At the tip of a lifting boom, two upright plates carry a cross boss for the joint's pin. Each plate is welded to the boom's closed end, 42 mm behind the pin's axis, where 130 mm of height is flat, and its outer face is flush with the 100 mm wide boom. The boss is 63.7 mm in diameter and is welded through both plates. Ahead stands an upright round housing of 57.2 mm radius, its axis 92 mm in front of the pin; it must never touch as the boom swings 50°. When the arm's load hangs to one side, one plate is pushed up and the other down with 27 kN at the pin, and along the boom each takes about 6 kN. The arm works indoors. 80 plates are needed a year.

Sideways load makes each plate a short cantilever: 27 kN at 42 mm from the weld. Using the full 130 mm of flat height, a 12 mm plate bends at 1.13 kN m / 33,800 mm³ = 34 MPa at its root, a modest stress for a welded joint in S355.

From that tall root the edges run straight and tangent to a round eye of 44 mm radius. The housing ahead limits the eye. At the plate's inner face, 38 mm from the middle, the housing's surface lies 49 mm in front of the pin, 5 mm ahead of the eye; measured square to the round housing, 4 mm stay free. Because the eye is concentric with the pin, that gap doesn't change as the boom swings.

The 64 mm hole lets the boss slide through with 0.3 mm of play before welding, and leaves a 12 mm rim round it. The plate is laser-cut and needs no machining, since the precise bore is in the boss.

CAD program (build123d, mm):

```python
"""Nose plate."""

from math import asin, atan2, cos, hypot, pi, sin
from build123d import *

BOOM_H = 150
BOOM_WALL = 5
BOOM_SHORT = 50
BOOM_END_T = 8
BOOM_FLAT = BOOM_H - 4 * BOOM_WALL
BOSS_HOLE = 64
NOSE_T, NOSE_R = 12, 44


def tangent(point, centre, r, side):
    """Where a line from the point touches the circle."""
    dx, dy = point[0] - centre[0], point[1] - centre[1]
    angle = atan2(dy, dx) + side * (pi / 2 - asin(r / hypot(dx, dy)))
    return centre[0] + r * cos(angle), centre[1] + r * sin(angle)


def eye_outline(before, centre, r, after, *rest):
    """A plate that runs anticlockwise from a corner, round an eye, to the next corner and on."""
    start, end = tangent(before, centre, r, 1), tangent(after, centre, r, -1)
    with BuildSketch() as outline:
        with BuildLine():
            Polyline(end, after, *rest, before, start)
            TangentArc(start, end, tangent=Vector(start) - Vector(before))
        make_face()
    return outline.sketch


root = BOOM_END_T - BOOM_SHORT
with BuildPart() as nose:
    extrude(eye_outline((root, -BOOM_FLAT / 2), (0, 0), NOSE_R, (root, BOOM_FLAT / 2)), NOSE_T, dir=(0, 0, 1))
    Hole(BOSS_HOLE / 2)

result = nose.part
```
